Hold a battery down on the floor of a robot that drives over stones. The pack is 70 long, 57 wide and 39 high (mm), weighs 300 g and has a soft wrapping.

Datum: the floor under the pack's centre, x along its length. The pack lies on a foam pad, 6 mm thick when free, which should be squeezed to 4. Two M4 studs stand in the floor at x=±46.5, 8.5 mm high. The battery's two leads leave its rear end between y=15.5 and 21.5, 30 above the floor. A circuit board begins at x=78, and the lid is 65 above the floor.

A dealer must be able to change the pack from above with one spanner. Count on shocks of 3 g in any direction. One per robot, 300 a year.

At 3 g the pack pushes with only 9 N, so the clamp's job is to locate it without cutting its wrapping. A folded strap of 1.5 mm S235 can do that: laser-cut, bent and zinc plated. Square corners on the tabs, or edges as sharp as the laser leaves them, could still cut the wrapping. So the tabs' four lower corners are rounded to 3 mm, and all edges are deburred to a radius of 0.5 mm on the flat blank, before bending and plating.

It arches over the length of the pack, with 0.5 mm of play at each end. Its underside is 43 mm above the floor, which is the pack plus 4 mm of foam. When the feet reach the floor the pad has its right squeeze, however hard the nuts are tightened. Two tabs, 24 mm wide and 12 mm deep, fold down beside the pack and stop it sliding sideways.

The strap is 30 mm wide, so its edge at y=15 passes just beside the leads. The feet end at x=±53, well short of the board. Their holes are 5 mm for the M4 studs, to take up the spread of four bends.

The model, in CadQuery:

```python
"""Battery clamp."""

import cadquery as cq

SHEET = 1.5
CLEAR = {3: 3.4, 4: 4.5, 5: 5.5}  # ISO 273 medium
BATTERY = (70, 57, 39)
PAD_SQUEEZED = 4
CLAMP_W, CLAMP_FOOT, CLAMP_TAB, CLAMP_PLAY = 30, 16, (24, 12), 0.5
CLAMP_H = PAD_SQUEEZED + BATTERY[2] + SHEET
CLAMP_HALF = BATTERY[0] / 2 + CLAMP_PLAY + SHEET
CLAMP_SCREW = CLAMP_HALF + 9.5

toe, (tab_w, tab_drop) = CLAMP_HALF + CLAMP_FOOT, CLAMP_TAB
side_face = BATTERY[1] / 2 + CLAMP_PLAY + SHEET

# Inside radii are one thickness
strap = (
    cq.Workplane("XZ")
    .moveTo(toe, SHEET)
    .lineTo(CLAMP_HALF + SHEET, SHEET)
    .tangentArcPoint((-SHEET, SHEET))
    .lineTo(CLAMP_HALF, CLAMP_H - 2 * SHEET)
    .tangentArcPoint((-2 * SHEET, 2 * SHEET))
    .lineTo(0, CLAMP_H)
    .lineTo(0, CLAMP_H - SHEET)
    .lineTo(CLAMP_HALF - 2 * SHEET, CLAMP_H - SHEET)
    .tangentArcPoint((SHEET, -SHEET))
    .lineTo(CLAMP_HALF - SHEET, 2 * SHEET)
    .tangentArcPoint((2 * SHEET, -2 * SHEET))
    .lineTo(toe, 0)
    .close()
    .extrude(CLAMP_W / 2, both=True)
    .edges("|Z and >X")
    .fillet(3)
    .mirror("YZ", union=True)
)

# The tabs' lower corners would cut the pack's wrapping; all edges are also deburred to a radius of 0.5, which isn't drawn
tabs = (
    cq.Workplane("YZ")
    .moveTo(side_face, CLAMP_H - tab_drop)
    .lineTo(side_face, CLAMP_H - 2 * SHEET)
    .tangentArcPoint((-2 * SHEET, 2 * SHEET))
    .lineTo(0, CLAMP_H)
    .lineTo(0, CLAMP_H - SHEET)
    .lineTo(side_face - 2 * SHEET, CLAMP_H - SHEET)
    .tangentArcPoint((SHEET, -SHEET))
    .lineTo(side_face - SHEET, CLAMP_H - tab_drop)
    .close()
    .extrude(tab_w / 2, both=True)
    .edges("|Y and <Z")
    .fillet(3)
    .mirror("XZ", union=True)
)

clamp = (
    strap.union(tabs)
    .copyWorkplane(cq.Workplane("XY", origin=(0, 0, SHEET)))
    .pushPoints([(CLAMP_SCREW, 0), (-CLAMP_SCREW, 0)])
    .hole(CLEAR[4] + 0.5, SHEET)
)

result = clamp
```
